At the back of each foot of a walking toy, a levelling link is hinged between two plastic lugs. We need the hinge pin: two in each toy, 200,000 a year.

Taking the foot's middle as zero, the lugs' inner faces are at ±5.2 mm and their outer faces at ±7.8 mm. They are rounded to 3.3 mm radius about the pin's axis and want at least 2 mm of plastic round the hole. The link's eye fills the gap from −5 to 5 mm and turns ±4.8° on the pin at 1.2 Hz. Holes in lugs and eye will be made to suit your diameter: tight in the lugs, free in the eye.

The pin is pushed in from the outer side on an assembly bench and must stop at the right depth by itself. A child's push on the foot can put 72 N across it for a moment. It runs greased, indoors.

The pin is loaded in double shear, but across so wide an eye bending counts for more. At 2.5 mm diameter, 72 N gives 72/(2 × 4.9) = 7 MPa of shear. At worst the eye bears on the pin's middle only, and the lugs' middles are 13 mm apart: 72 × 13/4 = 234 N mm, over a section modulus of 1.53 mm³, gives 153 MPa. Drawn low-carbon wire yields at about 300 MPa. Strength would allow a little less, but the lug's plastic has to hold the pin, and 2.5 mm still leaves about 2 mm round the hole.

The pin is 16 mm long, so it passes through both lugs, which measure 15.6 mm over their outer faces. A head 4.2 mm across and 1 mm high stops it at depth, so the bench needs no gauge. The tip tapers over its last 0.5 mm and finds the far lug's tight hole without shaving it.

A headed pin in this number is cold-heading work: low-carbon steel wire, cut and struck, with no chips and no turning. The drawn surface, nickel plated against rust, is good enough for a slow, greased swing.

The model, in CadQuery:

```python
"""Link pin. Its axis is z; z = 0 is the head's underside, which rests on a lug's outer face, 7.8 mm from the foot's middle."""

import cadquery as cq

LINK_Y = 18  # the levelling link lies so far behind the leg bar, which is hinged to the foot between two lugs of its own
LUG_T, ANKLE_LUGS = 2.6, ((0, 8.7, 4.4), (LINK_Y, 5.2, 3.3))  # for bar and link: y, half the gap, radius
PIN_D = 2.5
ANKLE_PIN_HEAD = (4.2, 1)


def ankle_pin_profile(lug_x):
    """It reaches through both lugs."""
    (d, high), r, long = ANKLE_PIN_HEAD, PIN_D / 2, round(2 * (lug_x + LUG_T))
    return [(0, -long), (r - 0.3, -long), (r, 0.5 - long), (r, 0), (d / 2, 0), (d / 2, high - 0.3), (d / 2 - 0.3, high), (0, high)]


profile = ankle_pin_profile(ANKLE_LUGS[1][1])

result = cq.Workplane("XZ").polyline(profile).close().revolve(360, (0, 0, 0), (0, 1, 0))
```
